- Carries a small tracked vehicle on the inside of its link chain, and keeps the chain from walking off sideways.
- Chain: plates 37 mm wide. A row of guide horns stands up along its middle, 3 mm wide and 3.3 mm high.
- Axle: an M4 screw from outside, with a head 4 mm high, through two 624 ball bearings (4 × 13 × 5 mm). A spacer, 10 mm long and 6.8 mm across, separates their inner rings.
- The axle's height sets the rolling diameter: 23 mm.
- Load up to 75 N; about 225 rpm.
- Dust and small stones.
- Quantity: 50 a year.

Everything here is round and must run true to the bearings, so the wheel is turned from 6061 bar. The second bearing seat is bored in soft jaws, which grip the finished tread.

Two treads with a groove between them let the horns guide the chain from both sides. The groove is 6 mm wide, which gives a horn 1.5 mm of play each way, and 3.8 mm deep, so the horn's tip stays off the floor. The wheel is 24 mm wide and keeps within the chain's plates.

The seats are 12.99 mm across, for a light press. Their floors are 10 mm apart and match the spacer, so tightening the screw doesn't load the balls sideways. Between them the bore is 9 mm, which clears the spacer and leaves 3.2 mm of metal under the groove. The bearings lie 2 mm inside the faces, so the screw's head stands out only 2 mm.

The model, in CadQuery:

```python
"""Road wheel. Two treads; the track's horns run in the groove between them."""

import cadquery as cq

BEARING_PRESS = 0.012
LEAD_IN = 0.3
WHEEL_D, WHEEL_WIDE, WHEEL_RECESS = 23, 24, 2
WHEEL_BEARING = (4, 13, 5)  # 624

d = WHEEL_D

half, seat, groove = WHEEL_WIDE / 2, WHEEL_BEARING[1] - BEARING_PRESS, 3
floor, dish = half - WHEEL_RECESS - WHEEL_BEARING[2], d - 5.4
end = [
    ((d - 7.6) / 2, groove),
    (d / 2 - LEAD_IN, groove),
    (d / 2, groove + LEAD_IN),
    (d / 2, half - 0.6),
    (d / 2 - 0.6, half),
    (dish / 2, half),
    (dish / 2, half - WHEEL_RECESS),
    (seat / 2 + LEAD_IN, half - WHEEL_RECESS),
    (seat / 2, half - WHEEL_RECESS - LEAD_IN),
    (seat / 2, floor),
    (9 / 2, floor),
]
wheel = (
    cq.Workplane("XZ")
    .polyline(end + [(r, -z) for r, z in reversed(end)])
    .close()
    .revolve(360, (0, 0), (0, 1))
)

result = wheel
```
